This gear drives one roller of a heavy machine skate and turns with it round a fixed axle.

Distances run inboard from the roller core's end face:
- The core has a centring recess, 84 mm in diameter and 2 mm deep. On a 65 mm circle it has six M8 threads, with three 8 mm pin holes midway between them.
- The driving pinion has 26 teeth, module 3, 20 degrees. It lies from 6 to 38 mm, at a centre distance of 88.5 mm, and the ratio is 33:26.
- A fixed sleeve of 46 mm outside diameter passes through the middle.
- Fixed guard sheets surround the hub from 2 to 4 mm, with an opening of 87 mm.
- A chassis wall stands at 39 mm.
- Torque: 1,130 N·m if this roller pulls alone, 1,500 N·m for seconds, at 11 rpm, greased.
- 1,200 a year.

At 1,130 N·m the teeth carry 1,130/0.0495 = 22.8 kN. Over a 30 mm face and module 3 that is 253 MPa before the form factors, which raise it about threefold at the root. Untreated steel would not last, so the gear is turned and hobbed from 16MnCr5 and case-hardened.

The 33 teeth lie from 7 to 37 mm, within the pinion's width and 2 mm clear of the wall. A hub of 83.96 mm reaches from the teeth into the core's recess. It centres the gear and passes the guard's opening with 1.5 mm all round. The 48 mm bore clears the sleeve.

Six counterbored holes keep the M8 heads below the inboard face. Three 8 mm holes take pins that carry the torque: 1,130/0.0325/3 = 11.6 kN each. The screws then only have to clamp.

The model, in build123d:

```python
"""Roller gear. z = 0 is its inboard face, 37 mm inboard of the core's end face; z points outboard, toward the core."""

import math
from build123d import *

ROLLER_X = 239
GEAR_BORE, GEAR_PILOT_D, GEAR_PILOT = 48, 84, 2
GEAR_SPIGOT_D = GEAR_PILOT_D - 0.04
GEAR_BOLTS, GEAR_BOLT_R = 6, 32.5
GEAR_PINS = (30, 150, 270)
GEAR_PIN_D = 8
FINAL_STAGE = (3, 20)
BACKLASH, HOB_TIP = 0.15, 0.2  # the hob's corner radius is in modules
ROLLER_TEETH = 33
ROLLER_GEAR_X = 202
ROLLER_GEAR_W = 30
CLEAR = {3: 3.4, 4: 4.5, 5: 5.5, 6: 6.6, 8: 9, 10: 11, 12: 13.5}
SINK_D, SINK = 14, 9  # counterbore for an M8 cap screw
BOTH = (1, -1)


def section(*points):
    """Half the section of a round piece, from (radius, height) corners; a third number breaks that corner."""
    corners = []
    for before, corner, after in zip(points[-1:] + points[:-1], points, points[1:] + points[:1]):
        here = Vector(*corner[:2])
        corners += [here + (Vector(*p[:2]) - here).normalized() * corner[2] for p in (before, after)] if corner[2:] else [here]
    return Plane.XZ * Face(Wire.make_polygon(corners))


def teeth(count, module, pressure):
    """The outline of a hobbed spur gear, with a tooth on +x."""
    pitch_r, angle, step = module * count / 2, math.radians(pressure), 2 * math.pi / count
    base_r, tip_r = pitch_r * math.cos(angle), pitch_r + module
    corner, reach = HOB_TIP * module, (1.25 - HOB_TIP) * module
    land = math.pi * module / 4 + BACKLASH / 2 - reach * math.tan(angle) - corner / math.cos(angle)
    involute = lambda a: math.tan(a) - a
    half = lambda r: (math.pi * module / 2 - BACKLASH) / (2 * pitch_r) + involute(angle) - involute(math.acos(base_r / r))
    at = lambda r, a: Vector(r * math.cos(a), r * math.sin(a))

    def cut_by_corner(normal):
        shift = reach / math.tan(normal)
        x, y = shift + corner * math.cos(normal), pitch_r - reach - corner * math.sin(normal)
        return math.hypot(x, y), step / 2 - math.atan2(x, y) + (shift - land) / pitch_r

    root = [cut_by_corner(angle + (math.pi / 2 - angle) * share) for share in (1, 0.5, 0.25, 0.1, 0)]
    (root_r, root_half), low_r = root[0], root[-1][0]
    flank = [root[-1]] + [(r, half(r)) for r in ((low_r + pitch_r) / 2, pitch_r, (pitch_r + tip_r) / 2, tip_r)]
    edges = []
    for k in range(count):
        middle = k * step
        edges += [Edge.make_spline([at(r, middle + way * a) for r, a in curve]) for way in BOTH for curve in (root, flank)]
        edges.append(Edge.make_three_point_arc(*(at(tip_r, middle + way * half(tip_r)) for way in (-1, 0, 1))))
        edges.append(Edge.make_three_point_arc(*(at(root_r, middle + a) for a in (root_half, step / 2, step - root_half))))
    return Face(Wire(edges))


def polar(radius, angles, centre=(0, 0)):
    return [(centre[0] + radius * math.cos(math.radians(a)), centre[1] + radius * math.sin(math.radians(a))) for a in angles]


GEAR_PIN_PLACES = polar(GEAR_BOLT_R, GEAR_PINS)
ROLLER_GEAR_L = ROLLER_X + GEAR_PILOT - ROLLER_GEAR_X

pilot = GEAR_SPIGOT_D / 2
with BuildPart() as gear:
    extrude(teeth(ROLLER_TEETH, *FINAL_STAGE), ROLLER_GEAR_W, dir=(0, 0, 1))
    revolve(section((0, ROLLER_GEAR_W), (pilot, ROLLER_GEAR_W), (pilot, ROLLER_GEAR_L, 0.5), (0, ROLLER_GEAR_L)), Axis.Z)
    Hole(GEAR_BORE / 2)
    with PolarLocations(GEAR_BOLT_R, GEAR_BOLTS), Locations(Rot(180, 0, 0)):
        CounterBoreHole(CLEAR[8] / 2, SINK_D / 2, SINK)
    with Locations(*GEAR_PIN_PLACES):
        Hole(GEAR_PIN_D / 2)

result = gear.part
```
